A potentiometer has to stand upside down over a gear case, with its shaft pointing into it. This part carries it. There is one on a robot and one on its controller, so 800 a year.

Datum: the shaft axis. The part rests on a riser with a 17 mm bore, and two M3 screws hold it from above, 12 mm either side of the datum. They have 7 mm washers 0.5 mm thick, and heads 2.4 mm high.

The potentiometer sits on top. A 15 mm boss, 3 mm high, touches the part; above that the can is 24 mm across. The M8 bush is 7 mm long, and its 2 mm nut goes on from below, inside the riser. A locating lug, 2 mm high, lies 9.5 mm from the axis, square to the line of the screws. The only load is the drag of the sensor.

The screws lie right under the rim of the can, so height is the first thing to check. Washer and head together are 2.9 mm, and the boss holds the can 3 mm up. It fits, provided that the bridge is screwed down first and the potentiometer comes after. Its nut is reached from below, through the riser.

With hardly any load, 3 mm clear cast acrylic is enough, cut by laser. The bush then has 7 - 3 - 2 = 2 mm of thread to spare, and the lug stays within the plate.

The outline is a slot shape, 32 x 26 mm. The length leaves 2.4 mm outside each 3.2 mm screw hole. The width leaves 2 mm outside the lug holes. There are two of these, 3 mm each, one on either side, so the bridge can't be fitted the wrong way round. The bush hole is 8.25 mm.

The part in CadQuery (millimetres):

```python
"""Pot bridge."""

import cadquery as cq

THIN = 3
PLAY = 0.25  # of the bush in its hole
HOLE = 3.2  # clears M3
POT_BUSH = 8
POT_LUG = 9.5
BRIDGE = (26, 32)
BRIDGE_SCREW = 12
BRIDGE_SCREWS = [(0, side * BRIDGE_SCREW) for side in (1, -1)]


def pot_seat(plate):
    """Bush hole of a 24 mm potentiometer, and a hole for its lug on either side."""
    return (
        plate.circle((POT_BUSH + PLAY) / 2)
        .pushPoints([(POT_LUG, 0), (-POT_LUG, 0)])
        .circle(1.5)
    )


result = (
    pot_seat(cq.Workplane("XY").slot2D(BRIDGE[1], BRIDGE[0], 90))
    .pushPoints(BRIDGE_SCREWS)
    .circle(HOLE / 2)
    .extrude(THIN)
)
```
